Could you draw the small front wheel of a robot vacuum? It sits in a swivelling fork and runs on a fixed steel axle, 3 mm thick.

The axle lies 13.5 mm above the floor and 6 mm beside the swivel's axis. The fork's cheeks are 18.6 mm apart at their roots and 18.9 at the axle. Above the wheel, the head of the swivel pin ends 27.4 mm above the floor. The whole castor turns in a round well with a radius of 22 mm.

The wheel carries about 6 N and rolls at up to 0.31 m/s, on tiles as well as rugs. The robot often turns on the spot, so the castor has to swing round easily and mustn't leave marks. Expect hair, grit and damp. One per robot, 100,000 a year.

Swinging round easily means touching the floor in one small place. So the wheel is a barrel: 27 mm across in the middle and 21 mm at the edges. On a hard floor only the crown touches, while on a rug the full width helps to carry.

At 0.31 m/s it turns at about 220 rpm under 6 N, a light duty for nylon running directly on steel. PA6 wears well, and no bearing is needed. The bore is 3.2 mm in the middle and opens slightly toward both ends for draft.

The hub is 18 mm long, which leaves about 0.45 mm to each cheek. Between hub and rim only a 2.4 mm web remains. The tool parts round the crown, and both halves are alike. The rim is 4.7 mm thick over the web, so the crown may sink a little there; moulding has to hold pressure long enough.

The model, in build123d:

```python
"""Caster wheel, lying on its side: z runs along the axle from left to right, and the origin is the middle of the bore."""

from build123d import *

SIDES = (-1, 1)  # left, right
CASTER_R = 13.5
CASTER_W = 18

half = CASTER_W / 2
with BuildPart() as p:
    with BuildSketch(Plane.XZ):
        with BuildLine():
            for way in SIDES:
                ThreePointArc((CASTER_R, 0), (CASTER_R - 0.85, way * half / 2), (CASTER_R - 3, way * (half - 0.3)))
                Polyline((CASTER_R - 3, way * (half - 0.3)), (CASTER_R - 4.6, way * (half - 0.3)), (CASTER_R - 4.7, way * 1.2), (3.5, way * 1.2), (3.3, way * half), (1.95, way * half), (1.72, way * (half - 0.3)), (1.6, 0))
        make_face()
    revolve(axis=Axis.Z)

result = p.part
```
